A small power converter board, 45 x 38 mm with 1.5 mm corner radii and its lower left corner cut off by 2.8 mm, needs an insulating support that holds its underside 3.5 mm above the copper of a larger board. Measured from the converter board's centre, four 1.2 mm pins pass through at x = ±20 mm and y = +5 and -15 mm; each has a collar 2.4 mm wide and 0.6 mm high standing on the larger board, and these collars must also keep the support from falling off before the unit is soldered in. Parts hang up to 2.2 mm below the converter board, solder may run through at the pins, the piece must be flame retardant and bear soldering heat close by, and 2,000 are needed a year.

The support has to insulate, carry the board's edge and be trapped by the pins, so it becomes a shallow tray. I mould it in glass-filled, flame-retardant PBT, which stands the heat near the pins.

Walls and floor are 1 mm. That leaves a hollow 2.5 mm deep, 0.3 mm more than the hanging parts need. The rim is 45.6 x 38.6 mm outside, so the board rests on 0.7 mm of it along each side. The hollow's corners have a 3 mm radius: with 2 mm, the board's cut corner would leave the hollow open.

Each collar enters a seat 2.8 mm wide and 0.6 mm deep from below. That would thin the floor to 0.4 mm, so a low boss above brings it back to 1 mm. The bosses end 1.9 mm under the board, clear of solder. Outer and inner walls have 1 degree of draft, and nothing is undercut, so a two-plate mould parted at the rim is enough.

The model, in build123d:

```python
"""Converter base. An insulating tray, shut in between the pins' collars and the converter board. Only its rim touches that board."""

from build123d import *

CONVERTER = (45, 38, 1.2)
CONVERTER_R = 1.5
BASE_RIM, BASE_H, BASE_WALL, HOLLOW_R, DRAFT = 0.3, 3.5, 1, 3, 1
PINS_AT = (0, -5)
PINS_SPAN = (40, 20)
COLLAR_H = 0.6
COLLAR_R = 0.25
SEAT_D = 2.8
BOSS_HOLE = 1.6
ON = (Align.CENTER, Align.CENTER, Align.MIN)


def grid(at, dx, dy, nx=2, ny=2):
    """Points about a middle, column by column from -x, -y; a negative pitch starts at the other end."""
    return [(at[0] + dx * (i - (nx - 1) / 2), at[1] + dy * (j - (ny - 1) / 2)) for i in range(nx) for j in range(ny)]


CONVERTER_PINS = grid(PINS_AT, *PINS_SPAN)

length, width = CONVERTER[0] + 2 * BASE_RIM, CONVERTER[1] + 2 * BASE_RIM
with BuildPart() as base:
    with BuildSketch(Plane.XY.offset(BASE_H)):
        RectangleRounded(length, width, CONVERTER_R + BASE_RIM)
    extrude(amount=-BASE_H, taper=DRAFT)
    with BuildSketch(Plane.XY.offset(BASE_H)):  # hollow, bosses and seats
        RectangleRounded(length - 2 * BASE_WALL, width - 2 * BASE_WALL, HOLLOW_R)
    extrude(amount=BASE_WALL - BASE_H, taper=DRAFT, mode=Mode.SUBTRACT)
    fillet(base.faces().filter_by(Plane.XY).sort_by(Axis.Z)[1].edges(), BASE_WALL / 2)
    with Locations((0, 0, BASE_WALL)), Locations(*CONVERTER_PINS):  # low bosses, clear of solder that runs through the board
        Cone(SEAT_D / 2 + BASE_WALL, SEAT_D / 2 + BASE_WALL / 2, COLLAR_H, align=ON)
    fillet(base.edges(Select.NEW), BASE_WALL / 4)
    with Locations(*CONVERTER_PINS):
        Cylinder(SEAT_D / 2, COLLAR_H, align=ON, mode=Mode.SUBTRACT)
    fillet(base.faces().filter_by(Plane.XY).group_by(Axis.Z)[1].edges(), COLLAR_R)
    with Locations(*CONVERTER_PINS):
        Hole(BOSS_HOLE / 2)

result = base.part
```
